Three capacitors lie level through a converter's mounting panel, with their terminals in front and their feet behind. Hold them by those feet. Each is 116 mm across, 175 long and weighs 2.3 kg; its foot ends 138 mm behind the panel's rear face in an M12 stud 16 mm long. The axes are 162 mm apart. From the middle axis, the panel has M4 threads 252 mm to each side, 25 above and 25 below. Cooling air rises behind the panel from heat sinks just below and has to get past. The cabinet's rear wall is 198 mm behind the panel. The terminals are bolted to stiff copper plates, so the feet must sit at the right depth. The quantity is 300 a year.

The studs all point backward at one depth, so a single hat-shaped strip serves all three capacitors. Its crown lies 138 mm behind the panel, and its feet come back to the M4 threads. That depth is set by two folds a side, which a press brake holds well enough for the copper in front.

It is 1.9 mm galvanised sheet, laser-cut and folded feet first. The strip is 80 mm high, narrower than the capacitors, and stands edge-on to the rising air, so it hardly blocks the flow. Inside it is 480 mm wide, which clears the outer capacitors by 20 mm.

The load is small. Three capacitors weigh 68 N, with their centre 50 mm behind the panel. Over 50 mm between the screws that pulls each upper one with 34 N. The 13 mm holes let the M12 studs find their place before the nuts are tightened.

The model, in OpenSCAD:

```openscad
// Capacitor bracket.

$fn = 96;

MEDIUM = 1.9;
PLATE = 3.04;
CLEAR_4 = 4.5;
PHASE_PITCH = 162;
POST_H = 40;  // the terminals' plane, from the panel's front face
CAN_H = 175;
CAN_POST = 6;
CAN_FOOT = POST_H - CAN_POST - CAN_H;
DUCT_W = 480;
DUCT_SCREW_X = 252;
BRACKET_SCREW_Y = [-25, 25];
eps = 0.1;

function reverse(points) = [for (i = [len(points) - 1 : -1 : 0]) points[i]];

// Quarter steps follow $fn
function arc(centre, r, from, to) =
    let (n = ceil($fn / 4))
    [for (i = [0 : n]) let (a = from + (to - from) * i / n) centre + r * [cos(a), sin(a)]];

module bore(d, z0, z1) {
    translate([0, 0, min(z0, z1)])
        cylinder(d = d, h = abs(z1 - z0));
}

// One face of the sheet, from the right foot to the left, at a depth s into the metal
function hat_line(deep, t, r, s) =
    let (
        x = DUCT_W / 2,
        foot = DUCT_SCREW_X + 8,
        right = concat(
            [[foot, -s]],
            arc([x + r + t, -r - t], r + t - s, 90, 180),
            arc([x - r, r - deep], r + s, 0, -90)
        )
    )
    concat(right, [for (p = reverse(right)) [-p[0], p[1]]]);

// A hat section whose feet lie on z = 0 and whose crown stands toward -z.
module hat(deep, t, length) {
    rotate([90, 0, 0])
        linear_extrude(length, center = true)
            polygon(concat(
                hat_line(deep, t, t, 0),
                reverse(hat_line(deep, t, t, t))
            ));
}

difference() {
    hat(-CAN_FOOT - PLATE, MEDIUM, 80);

    for (side = [-1, 1], y = BRACKET_SCREW_Y)
        translate([side * DUCT_SCREW_X, y, 0])
            bore(CLEAR_4, -MEDIUM - eps, eps);

    for (i = [-1 : 1])
        translate([i * PHASE_PITCH, 0, 0])
            bore(13, CAN_FOOT, 0);
}
```
